The stator core of an eight-pole servo motor is a 47.6 mm long pack of these sheets. At 60,000 motors a year that makes 8.16 million.

What the sheet has to suit, measured from the motor's axis:
- a housing bore of 54 H6, into which the pack is shrunk;
- a rotor 28.1 mm across, turning at up to 5,000 rpm, so a field of up to 333 Hz;
- twelve coils, one on each tooth, 10.2 mm wide when full, wound in place by a nozzle that needs 3.5 mm between neighbours;
- a moulded insulator on each end of each tooth, with a 1.35 mm peg at radius 24.4 mm on the tooth's centre line;
- 3.8 N m of peak torque, passed on to the housing.

The pack must hold together before it is wound.

At 333 Hz thin silicon steel is needed to limit iron loss, hence 0.35 mm M270-35A, stamped in a progressive die.

The nozzle decides the shape. In a closed ring the full coils nearly touch, so the yoke is sheared behind each slot up to a small eye, leaving a 0.4 mm web as a hinge. One joint has no web, and the core opens there. Laid straight, the hinges stand 2 × 26.6 × sin 15° = 13.8 mm apart, which leaves 3.6 mm between coils.

The shears remove no metal, so the joints close again when the core is rolled up. The outside is 54.09 mm, and the shrink fit presses them shut.

The 29 mm bore gives a 0.45 mm air gap. Teeth are 4 mm wide, with 2 mm slot openings. Each has a 1.4 mm hole for the insulator's peg and a 1 mm interlock, pressed 0.2 mm into the next sheet.

With these pegs on every sheet, the die would lock each pack 0.2 mm deep into the next. So one sheet in 136, the one at the end where the pegs stand out, has its twelve interlocks pierced through as 1 mm holes instead. It is the first of its pack to be stamped. It still holds on the pegs of the sheet stamped after it, and has none of its own to catch the pack before. The die has punches for these holes that cut only on every 136th stroke. The program builds both sheets: `result` has the pegs, `end_sheet` the holes.

The model, in build123d:

```python
"""Stator lamination."""

from math import cos, radians, sin, tan
from build123d import *

SHEET = 0.35
INTERLOCK_D, INTERLOCK_H, STATOR_INTERLOCK_R = 1, 0.2, 17
SLOTS = 12
SLOT_HALF_ANGLE = 180 / SLOTS
STATOR_D, STATOR_BORE, SHRINK_FIT = 54, 29, 0.09
TOOTH_W, TOOTH_NECK, TOOTH_ROOT = 4, 15.1, 23.6
SLOT_OPENING, SLOT_R = 2, 0.3
HINGE_WEB, HINGE_EYE_W, HINGE_EYE_L = 0.4, 0.5, 1.1
SHEAR_W = 0.01  # the yoke's joints are sheared, and have no gap; drawn as hairlines
NOTCH_R, NOTCH_DEPTH = 1.5, 0.2
PEG_R = 24.4
PEG_HOLE = 1.4
UP = (Align.CENTER, Align.CENTER, Align.MIN)


def polar(r, angle):
    return r * cos(radians(angle)), r * sin(radians(angle))


def turned(point, angle):
    c, s = polar(1, angle)
    return point[0] * c - point[1] * s, point[0] * s + point[1] * c


TOOTH_ANGLES = [360 / SLOTS * k for k in range(SLOTS)]
PEGS = [polar(PEG_R, a) for a in TOOTH_ANGLES]
STATOR_INTERLOCKS = [polar(STATOR_INTERLOCK_R, a) for a in TOOTH_ANGLES]


def beside_slot(u, gap):
    """The point at u along a tooth that lies on +x, so far from the middle plane of the slot beside it."""
    return u, u * tan(radians(SLOT_HALF_ANGLE)) - gap / cos(radians(SLOT_HALF_ANGLE))


SLOT_SIDE = [(STATOR_BORE / 2 - 1, -SLOT_OPENING / 2),
             *[turned(p, -SLOT_HALF_ANGLE) for p in (beside_slot(TOOTH_NECK, SLOT_OPENING / 2), (TOOTH_NECK, TOOTH_W / 2), (TOOTH_ROOT, TOOTH_W / 2))]]
SLOT_APEX = TOOTH_ROOT / cos(radians(SLOT_HALF_ANGLE))
SLOT_OUTLINE = [*SLOT_SIDE, (SLOT_APEX, 0), *[(x, -y) for x, y in SLOT_SIDE[::-1]]]
NOTCH_AT = STATOR_D / 2 - NOTCH_DEPTH + NOTCH_R
HINGE_EYE_AT = STATOR_D / 2 - NOTCH_DEPTH - HINGE_WEB - HINGE_EYE_W / 2


def interlocked(outline, places):
    """A sheet with half-sheared pegs, which the die presses into the pits of the next sheet."""
    with BuildPart() as sheet:
        extrude(outline, SHEET)
        with Locations(*places):
            Cylinder(INTERLOCK_D / 2, SHEET + INTERLOCK_H, align=UP)
            Cylinder(INTERLOCK_D / 2, INTERLOCK_H, align=UP, mode=Mode.SUBTRACT)
    return sheet.part


with BuildSketch() as slot:
    Polygon(*SLOT_OUTLINE, align=None)
    fillet([v for v in slot.vertices() if abs(v.Y) > SLOT_OPENING / 2 + 0.1], SLOT_R)
with BuildSketch() as outline:
    Circle((STATOR_D + SHRINK_FIT) / 2)
    Circle(STATOR_BORE / 2, mode=Mode.SUBTRACT)
    with Locations(*PEGS):
        Circle(PEG_HOLE / 2, mode=Mode.SUBTRACT)
    # Behind each slot the yoke is sheared up to an eye; the web between eye and notch is the hinge
    with PolarLocations(0, SLOTS, SLOT_HALF_ANGLE):
        add(slot.sketch, mode=Mode.SUBTRACT)
        Rectangle(HINGE_EYE_AT, SHEAR_W, align=(Align.MIN, Align.CENTER), mode=Mode.SUBTRACT)
    with PolarLocations(HINGE_EYE_AT, SLOTS, SLOT_HALF_ANGLE):
        SlotOverall(HINGE_EYE_L, HINGE_EYE_W, rotation=90, mode=Mode.SUBTRACT)
    with PolarLocations(NOTCH_AT, SLOTS, SLOT_HALF_ANGLE):
        Circle(NOTCH_R, mode=Mode.SUBTRACT)
    # The first joint has no web: here the core opens
    with PolarLocations(HINGE_EYE_AT, 1, SLOT_HALF_ANGLE):
        Rectangle(NOTCH_R, HINGE_EYE_W, align=(Align.MIN, Align.CENTER), mode=Mode.SUBTRACT)

# The first sheet stamped of each pack is pierced where the others have pegs, so that the die doesn't lock it to the pack before
with BuildPart() as end_sheet:
    extrude(outline.sketch, SHEET)
    with Locations(*STATOR_INTERLOCKS):
        Cylinder(INTERLOCK_D / 2, SHEET, align=UP, mode=Mode.SUBTRACT)

result = interlocked(outline.sketch, STATOR_INTERLOCKS)
```
